- Vertical spindle on which the outer arm of a manipulator turns, over 300°.
- Datum: the top face of the fixed housing, z = 0, with z measured down into it.
- Bearings: two taper rollers, 60 mm bore, cones 22 mm wide, with outer faces at z = 15 and 165. A self-locking slotted M60 × 2 nut at z = 181 to 192 sets them through a 16 mm spacer ring.
- The upper seal runs on 90 mm, from z = 0 to 12.
- The arm's hub sits at z = -27: 160 mm across, 24 mm thick, 80 mm bore. The arm on it covers x > -43, |y| < 50 mm.
- A 6 mm brake disc with a 100 mm bore lies at z = -9 to -3, on four M8 screws on a 126 mm circle.
- A 16 mm hose bundle passes down the middle.
- Load: 4.0 kN m bending towards +x, 1.9 kN down.
- 60 a year.

At the first bearing the full 4.0 kN m meets a 60 mm shaft with a 25 mm bore. The section modulus is 20,600 mm³, so the stress is 195 MPa. That is close for a plain structural steel under repeated loading, so I choose 42CrMo4. This steel cracks readily when welded, so the arm is bolted on.

The spindle is turned with an 18 mm thick flange, 158 mm across. A 5 mm spigot centres the hub. Eight M10 threads lie on a 138 mm circle, beside and behind the arm. There the screws stay reachable, and the rear ones are where the joint is pulled. Four M8 threads hold the brake disc from below.

Both cone seats are 59.98 mm, a sliding fit, since the load turns with the spindle. Between them the shaft is relieved to 59.6 mm, so the upper cone passes freely on its way to the shoulder. Seats, seal land and thread are cut in one chucking, to run true.

CAD program (OpenSCAD, mm):

```openscad
// Elbow spindle.

$fn = 192;
eps = 0.01;

// ISO 355, 30212
bearing_bore = 60;
bearing_cone = 22;

weld_fit = 0.2;  // here the spigot's play in the bore of the bolted hub, on the diameter

land = 90;
seal = 12;
length = 180;
bore = 25;
neck = 9;
flange = 18;
hub_d = 160;
spigot = 80;
nut_h = 11;

spindle_pcd = 138;
spindle_angles = [75, 105, 150, 170];
elbow_disc_pcd = 126;
disc_screws = 4;
spindle_tip = 5;
pilot_h = 5;

cone_z = seal + 3;
tip_z = length + nut_h + spindle_tip;
shoulder_d = 72;

face = -neck - flange;
nut = length - cone_z;
rim = hub_d - 2;
root = face - pilot_h;
fit = spigot - weld_fit;
seat = bearing_bore - 0.02;
relief = bearing_bore - 0.4;
near = cone_z + bearing_cone;
far = nut - bearing_cone;

function toward(from, to, distance) =
    from + (to - from) / norm(to - from) * distance;

// Points beside the z axis through [diameter, z] corners; a third number is the chamfer there.
function half_section(corners) =
    let (spots = [for (c = corners) [c[0] / 2, c[1]]], n = len(spots))
    [for (k = [0 : n - 1])
        let (c = corners[k], beside = [spots[(k + n - 1) % n], spots[(k + 1) % n]])
        for (p = len(c) > 2 ? [for (other = beside) toward(spots[k], other, c[2])]
                            : [spots[k]])
            p];

module shaft() {
    rotate_extrude()
        polygon(half_section([
            [bore, root, 2],
            [fit, root, 1],
            [fit, face],
            [rim, face, 1],
            [rim, -neck, 1],
            [land, -neck, 3],
            [land, cone_z - 2, 1.5],
            [shoulder_d, cone_z - 2],
            [shoulder_d, cone_z],
            [seat, cone_z, 0.8],
            [seat, near],
            [relief, near + 2],
            [relief, far - 2],
            [seat, far],
            [seat, tip_z, 1.5],
            [bore, tip_z, 2]
        ]));
}

module flange_hole(d, pcd, angle) {
    rotate([0, 0, angle])
        translate([pcd / 2, 0, face - eps])
            cylinder(d = d, h = flange + 2 * eps, $fn = 96);
}

difference() {
    shaft();

    for (side = [-1, 1], angle = spindle_angles)
        flange_hole(10, spindle_pcd, side * angle);

    for (k = [0 : disc_screws - 1])
        flange_hole(8, elbow_disc_pcd, 360 * (k + 0.5) / disc_screws);
}
```
